Carries the heated and cooled stack of an orbital mixer on three cranks. Datum: the stack's centre, on the part's top face; x right, y rearward; mm.
- Crank bearings: 22 outside, 11 wide, at (−45, 45), (0, −23), (45, 45), entering from below. On each inner ring stand a 12 washer and a screw head, 3.2 high together.
- Four stand-offs on top, with M4 studs 8 long: (±52, −49), (±52, 24).
- Earth screw M4 at (−52, −13).
- Cooling fins, 76.4 × 106 about (0, 7), end 1 above the datum. The part must close their channel from below.
- Load: 100 N sideways from any direction, about 50 above the top, at 1,800 rpm.
- The three cranks may differ slightly in throw.
- 1,500 a year.

The moving mass should stay low, so the material is 6061 aluminium. A plain 120 × 116 mm plate covers the whole fin channel and needs only a laser-cut outline.

The 12 mm thickness is a 9 mm bearing seat and a 3 mm ledge. The ledge carries the stack's weight on the outer rings. An 18 mm hole through it clears washer and screw, whose head ends 0.2 mm above the plate and 0.8 mm under the fins.

The seats are bored in one set-up, so their spacing is true. They are 22.04 mm wide: the bearings are bonded, and the compound sets with all three cranks in place, which takes up their small differences. The load tips the plate with 100 × 58.5 = 5,850 N mm. Over the 68 mm between front and rear cranks that pulls with about 86 N, or 0.15 MPa on the bond.

The part in build123d (millimetres):

```python
"""Platform. Its underside is at z = 0, so the brief's datum, on the top face, is at z = 12."""

from build123d import *

def pairs(*places):
    """Each place and its mirror image."""
    return [(side * x, *rest) for x, *rest in places for side in (-1, 1)]


POSTS = pairs((52, -49), (52, 24))
CRANKS = [(-45, 45), (0, -23), (45, 45)]
PIN_RACE = 22
PIN_LEDGE_D = 18
PIN_SEAT_DEPTH = 9
PIN_SEAT = PIN_RACE + 0.04  # the retaining compound sets with the platform on the three cranks, and so takes up their errors
PLATFORM = (120, 116, 12)
PLATFORM_Y = 2
LEAD_IN = 0.8
PLATFORM_EARTH = (-52, -13)
UP = (Align.CENTER, Align.CENTER, Align.MIN)


def prism(size, radius, z, height, taper=0, at=((0, 0),), mode=Mode.ADD):
    """A rounded rectangle, or a circle of that diameter, extruded from z at each place; with taper it narrows on its way."""
    with BuildPart() as one:
        with BuildSketch():
            RectangleRounded(*size[:2], radius) if radius else Circle(size / 2)
        extrude(amount=abs(height))
        if taper:
            draft(one.faces().filter_by(Axis.Z, reverse=True), Plane.XY, taper)
    add([Pos(x, y, z) * Rot(X=180 * (height < 0)) * one.part for x, y in at], mode=mode)


def holes(d, z, depth, at=((0, 0),)):
    prism(d, 0, z, depth, at=at, mode=Mode.SUBTRACT)


def platform_outline():
    """It closes the fins' channel from below."""
    with BuildSketch() as outline, Locations((0, PLATFORM_Y)):
        RectangleRounded(*PLATFORM[:2], 6)
    return outline.face()


with BuildPart() as platform:
    extrude(platform_outline(), PLATFORM[2])
    holes(PIN_SEAT, 0, PIN_SEAT_DEPTH, CRANKS)
    with Locations(*CRANKS):
        Cone(PIN_SEAT / 2 + LEAD_IN, PIN_SEAT / 2, LEAD_IN, align=UP, mode=Mode.SUBTRACT)
    holes(PIN_LEDGE_D, 0, PLATFORM[2], CRANKS)
    holes(4, 0, PLATFORM[2], [*POSTS, PLATFORM_EARTH])

result = platform.part
```
